This cover closes the sloping underside at each end of a market patrol robot, between a low keel and the body above. It keeps spray out and takes kicks, but carries no load.

Datum: x from the centre line, y from mid-length (front negative), z from the floor. All in mm.
- Lower seat: an upright steel face at y −218, with M4 nuts at x ±58, z 152.
- Upper seat: a face leaning forward by 27.5° from the vertical, with M4 nuts at x ±54, y −244.8, z 214.5.
- The body's lower edge runs across at y −276, z 272.
- Wheels of 240 diameter and 62 width steer by ±90° about upright axes at x ±210, y −195. Their centres move between z 110 and 130. Their legs turn with them and sweep a radius of 101 at z 178, falling to 70 at z 268.
- It must come off from below with a hand key.
- Wet floors and road dirt.
- 120 a year.

The wheels decide the outline. They sweep widest low down, so the cover is 140 mm wide at the bottom and flares to 334 mm at the top. Over the whole steering sweep that leaves about 11 mm to the tyres and 5 mm to the legs.

It is one piece of 2 mm 5052 aluminium, laser-cut and folded, since this alloy bends well and stands up to wet. The main face follows the 27.5° seat for 119 mm and ends just under the body's edge. A 19 mm tab at the bottom is bent by the same 27.5°, so it lies flat on the upright seat.

Four plain 4.5 mm holes take M4 screws, two in the tab and two in the face. Along both flared sides a 12 mm return is folded inwards. It stiffens the free edges against a kick and turns the cut edge away from hands. The returns stop short of the corners, clear of the tab's bend.

The model, in build123d:

```python
"""Belly cover."""

import math
from build123d import *

CLEAR = {3: 3.4, 4: 4.5, 5: 5.5, 6: 6.6}
RIGHT = (1, 0, 0)
FRONT = (0, -1, 0)
HANGING = (Align.CENTER, Align.CENTER, Align.MAX)
SHEET = 2
KEEL_Y = 216
BELLY_LEAN, BELLY_L, BELLY_W, BELLY_Z, BELLY_SCREW, BELLY_TAB_SCREW = 27.5, 119, (70, 167), 163, (54, 57), (58, 152)
BELLY_FACE = Plane(origin=(0, -KEEL_Y - 2 * SHEET - SHEET * (1 - math.cos(math.radians(BELLY_LEAN))), BELLY_Z), x_dir=RIGHT, z_dir=(0, -math.cos(math.radians(BELLY_LEAN)), -math.sin(math.radians(BELLY_LEAN))))


def bore(points, way, d, depth):
    """Holes whose mouths lie at the points and look along way."""
    with Locations(*[Plane(origin=p, z_dir=way) for p in points]):
        Cylinder(d / 2, depth, align=HANGING, mode=Mode.SUBTRACT)


def on(plane, spots, z=0):
    """Points of a plane, in the piece's coordinates."""
    return [tuple(plane.from_local_coords((x, y, z))) for x, y in spots]


def outline(points, radius=0):
    """A polygon, with all corners rounded if a radius is given."""
    if sum(a[0] * b[1] - b[0] * a[1] for a, b in zip(points, points[1:] + points[:1])) < 0:
        points = points[::-1]
    with BuildSketch() as sketch:
        Polygon(*points, align=None)
        if radius:
            fillet(sketch.vertices(), radius)
    return sketch.sketch


def whole(half):
    """A half outline and its mirror image, anticlockwise."""
    return [*half, *[(-a, b) for a, b in half[::-1]]]


def toward(a, b, distance):
    """The point so far from a on the way to b."""
    return tuple(Vector(a) + (Vector(b) - Vector(a)).normalized() * distance)[:2]


def strip(points, t, r=None):
    """The section of bent sheet: the points run along one face, the metal lies to their left, r is the inside radius."""
    near = [Vector(p) for p in points]
    left = [Vector(-d.Y, d.X) for d in ((b - a).normalized() for a, b in zip(near, near[1:]))]
    far = [near[0] + left[0] * t, *(p + (a + b) * (t / (1 + a.dot(b))) for p, a, b in zip(near[1:], left, left[1:])), near[-1] + left[-1] * t]
    with BuildSketch() as sketch:
        Polygon(*near, *far[::-1], align=None)
        for p, q, a, b in zip(near[1:], far[1:], left, left[1:]):
            outer, inner = (p, q) if a.cross(b).Z > 0 else (q, p)
            fillet(sketch.vertices().sort_by_distance(inner)[0], r or t)
            fillet(sketch.vertices().sort_by_distance(outer)[0], (r or t) + t)
    return sketch.sketch


def flange(plane, a, b, angle, length, t=SHEET):
    """Bends a flange on to the edge a-b of a sheet that lies on the plane, left of the edge; a positive angle folds it up."""
    a, b = (Vector(p) for p in on(plane, (a, b)))
    along, turn = (b - a).normalized(), math.radians(angle)
    corner = (2 * t if angle > 0 else t) * math.tan(abs(turn) / 2)
    shape = strip([(-0.5, 0), (corner, 0), (corner + length * math.cos(turn), length * math.sin(turn))], t)
    extrude(Plane(origin=a, x_dir=along.cross(plane.z_dir), z_dir=-along) * shape, amount=(b - a).length, dir=along)


BELLY_SCREWS = [(s * BELLY_SCREW[0], BELLY_SCREW[1]) for s in (1, -1)]

skin, (low, high) = BELLY_FACE.offset(-SHEET), BELLY_W
with BuildPart() as cover:
    extrude(skin * outline(whole([(low, 0), (low, 4), (high, BELLY_L - 3), (high, BELLY_L)])), amount=SHEET)
    flange(skin, (-low, 0), (low, 0), BELLY_LEAN, 19)
    a, b = toward((low, 4), (high, BELLY_L - 3), 30), toward((high, BELLY_L - 3), (low, 4), 10)
    flange(skin, a, b, -90, 12)
    flange(skin, (-b[0], b[1]), (-a[0], a[1]), -90, 12)
    bore(on(BELLY_FACE, BELLY_SCREWS), BELLY_FACE.z_dir, CLEAR[4], SHEET)
    bore([(s * BELLY_TAB_SCREW[0], -KEEL_Y - 2 * SHEET, BELLY_TAB_SCREW[1]) for s in (1, -1)], FRONT, CLEAR[4], SHEET + 0.1)

result = cover.part
```
